Two thin half shells form a round cover on a robot's base. They meet at a vertical seam in front with a 0.5 mm gap, and need something behind the seam that holds them flush and lets the left one be taken off.

- Shells: inside radius 163.5 mm, 1.5 thick, from height 21 to 205.
- The left shell has two holes for M4 x 5 screws, 3.5° from the seam, at heights 100 and 166. Screws go in from outside; nobody can reach behind.
- The right shell can carry the piece permanently.
- A cast lug fills the space behind the seam up to height 40.
- A steel stop turns past inside at radius 157.5.
- 1,500 a year.

With no access from behind, the thread has to be in the strip itself. The 1.5 mm shell is too thin for it, so the strip is 3 mm S235: an M4 thread then has a little over four turns.

It is laser cut and pressed in a die to an outside radius of 163.5, to lie flat against both shells; at 40 mm round the bend it is too short to roll. Its inside comes to 160.5, which leaves 3 mm to the turning stop, so a thicker strip would soon use up that gap. The screws come through the strip by 0.5 mm, and leave 2.5 mm. Longer ones must not take their place: an M4 x 8 would reach in to radius 157, and the stop would strike it.

It spans 7° to each side of the seam, about 20 mm. One side is spot-welded to the right shell, and the other takes the two screws in the middle of its width. It runs from height 44 to 174, starting 4 mm above the lug and reaching past both screws. The gap between the shells is covered over that height.

The model, in CadQuery:

```python
"""Seam strip."""

import math
import cadquery as cq


def polar(radius, angle):
    return radius * math.cos(math.radians(angle)), radius * math.sin(math.radians(angle))


DRUM_D = 330
SKIRT_T = 1.5
SKIRT_R = DRUM_D / 2 - SKIRT_T
STRIP_T, STRIP_ANGLE, STRIP_Z = 3, 7, (44, 174)
SEAM_ANGLE, SEAM_Z = 3.5, (100, 166)
SEAM_SCREW_D = 4


def make_seam_strip():
    strip = (
        cq.Workplane("XZ")
        .moveTo(SKIRT_R - STRIP_T, STRIP_Z[0])
        .rect(STRIP_T, STRIP_Z[1] - STRIP_Z[0], centered=False)
        .revolve(2 * STRIP_ANGLE, (0, 0, 0), (0, 1, 0))
        .rotate((0, 0, 0), (0, 0, 1), -STRIP_ANGLE)
    )
    seam = cq.Plane(
        origin=(*polar(SKIRT_R + 1, SEAM_ANGLE), 0),
        xDir=(0, 0, 1),
        normal=(*polar(1, SEAM_ANGLE), 0),
    )
    holes = (
        cq.Workplane(seam)
        .pushPoints([(z, 0) for z in SEAM_Z])
        .circle(SEAM_SCREW_D / 2)
        .extrude(-(STRIP_T + 2))
    )
    return strip.cut(holes)


result = make_seam_strip()
```
